One central slider has to turn 8 mm of piston travel into 6 mm of radial travel at three jaws, at 90°, 210° and 330°. Heights are from the robot face, in mm, with the slider down and the jaws closed.

Below, it runs in a 14 mm bush from z 25 to 40, past a rubber seal. It seats in the piston at z 6.5: a 14 mm bore that ends in a 13.8 recess, 2 deep, with a flat 6.25 from the axis towards 90°. An M6 x 20 screw comes from below and must not leak air.

Each jaw starts at z 42 and has a T-slot 8.4 wide and 2.64 deep with a 4.4 mouth between lips 2.3 thick. The slot's outer face passes radius 19.5 at z 40.6 and leans inward going up, 36.9° from the axis. The chamber is 17 mm round and opens into an 11 mm wide guide at each jaw. The chamber's floor is z 40.3 and its lid z 57.

One jaw may take the full load, 2,220 N square to the ramp. It runs greased; 600 a year.

Sliding under load on three ramps calls for a hard skin on a tough core: 16MnCr5, turned, milled, case-hardened and ground. Stem and hooks are one piece, so no joint lies between the guide and the ramps.

Each hook is 8 mm wide and 2.6 mm thick on a 4 mm web, with 0.02 mm of play a face. Its outer face pushes the jaw open and the backs of its flanges pull it shut. The body is 8 mm high, so its top rises to z 56.6, just under the lid. With the jaws closed, 8.2 mm of ramp is engaged: 2,220 / (4 × 8.2) = 68 MPa in the web.

The arms meet in 16 mm blends. The stem's end steps down to 13.6 mm with a 20° lead-in that spares the seal, and a flat sets its angle in the piston. The M6 thread is 18 mm deep, and a 10.6 mm recess round it holds an O-ring against leakage along the screw.

CAD program (CadQuery, mm):

```python
"""Wedge."""

import cadquery as cq
from math import atan2, cos, degrees, radians, sin, tan

ARMS = (90, 210, 330)
JAW_STROKE, PISTON_STROKE = 6, 8
RAMP = degrees(atan2(JAW_STROKE, PISTON_STROKE))
TAP_DRILL = {2: 1.6, 2.5: 2.05, 3: 2.5, 4: 3.3, 5: 4.2, 6: 5.1}
LEAD_IN, SEAL_LEAD_IN = 0.3, 20  # the chamfer of a seat, and the angle of one that a seal passes
STEM_D = 14
STEM_PLAY = 0.02
STEM_Z = 6.5
KEY_D, KEY_L, KEY_FLAT, KEY_RUN_OUT = 13.6, 2.2, 6.1, 4  # the flat on the end of the stem faces the arm at 90°, and sets the angle between stem and piston
STEM_THREAD, STEM_DRILL = 18, 20
SCREW_SEAL_D, SCREW_SEAL_DEPTH = 10.6, 1.15  # in the end of the stem: no air passes along the piston screw
WEDGE_Z, WEDGE_H, WEDGE_R, WEDGE_TIP, WEDGE_BLEND = 40.6, 8, 19.5, 19, 16
HOOK_W, HOOK_T, WEB_W, GROOVE_W = 8, 2.6, 4, 2.6
HOOK_FOOT = 18.6
UP = (True, True, False)
OUTWARD = (False, True, False)


def ramp_plane():
    """The outer face of a hook: x runs down the ramp from its lower edge, z stands square to it."""
    a = radians(RAMP)
    return cq.Plane(origin=(WEDGE_R, 0, WEDGE_Z), xDir=(sin(a), 0, -cos(a)), normal=(cos(a), 0, sin(a)))


def star(length, width, height, blend):
    """Three arms with round blends between them."""
    return (
        cq.Workplane("XY", origin=(0, 0, WEDGE_Z))
        .polarArray(0, ARMS[0], 360, len(ARMS))
        .box(length, width, height, centered=OUTWARD)
        .edges("|Z")
        .edges(cq.selectors.BoxSelector((-width, -width, WEDGE_Z), (width, width, WEDGE_Z + height)))
        .fillet(blend)
    )


stem, key, key_top, run = (STEM_D - STEM_PLAY) / 2, KEY_D / 2, STEM_Z + KEY_L, 4 * WEDGE_H

wedge = star(WEDGE_TIP, HOOK_W, WEDGE_H, WEDGE_BLEND).intersect(
    cq.Workplane(obj=cq.Solid.makeCone(HOOK_FOOT, HOOK_FOOT + WEDGE_H, WEDGE_H, cq.Vector(0, 0, WEDGE_Z)))
)
wedge = wedge.union(
    cq.Workplane("XZ")
    .polyline([
        (0, STEM_Z), (key - LEAD_IN, STEM_Z), (key, STEM_Z + LEAD_IN), (key, key_top),
        (stem, key_top + (stem - key) / tan(radians(SEAL_LEAD_IN))), (stem, WEDGE_Z), (0, WEDGE_Z),
    ])
    .close()
    .revolve(360, (0, 0), (0, 1))
)
wedge = wedge.cut(
    cq.Workplane("YZ")
    .center(KEY_FLAT + KEY_RUN_OUT, STEM_Z)
    .slot2D(2 * KEY_L + 2 * KEY_RUN_OUT, 2 * KEY_RUN_OUT, 90)
    .extrude(stem, both=True)
)

ramp = cq.Workplane(ramp_plane()).box(run, 2 * HOOK_W, WEDGE_H, centered=UP)
grooves = (
    cq.Workplane(ramp_plane())
    .workplane(offset=-HOOK_T - GROOVE_W)
    .pushPoints([(0, side * (WEB_W + HOOK_W) / 2) for side in (-1, 1)])
    .box(run, HOOK_W, GROOVE_W, centered=UP)
)
for angle in ARMS:
    for tool in (ramp, grooves):
        wedge = wedge.cut(tool.rotate((0, 0, 0), (0, 0, 1), angle))

for d, depth in ((6, STEM_THREAD), (TAP_DRILL[6], STEM_DRILL), (SCREW_SEAL_D, SCREW_SEAL_DEPTH)):
    wedge = wedge.cut(cq.Workplane("XY", origin=(0, 0, STEM_Z)).circle(d / 2).extrude(depth))

result = wedge
```
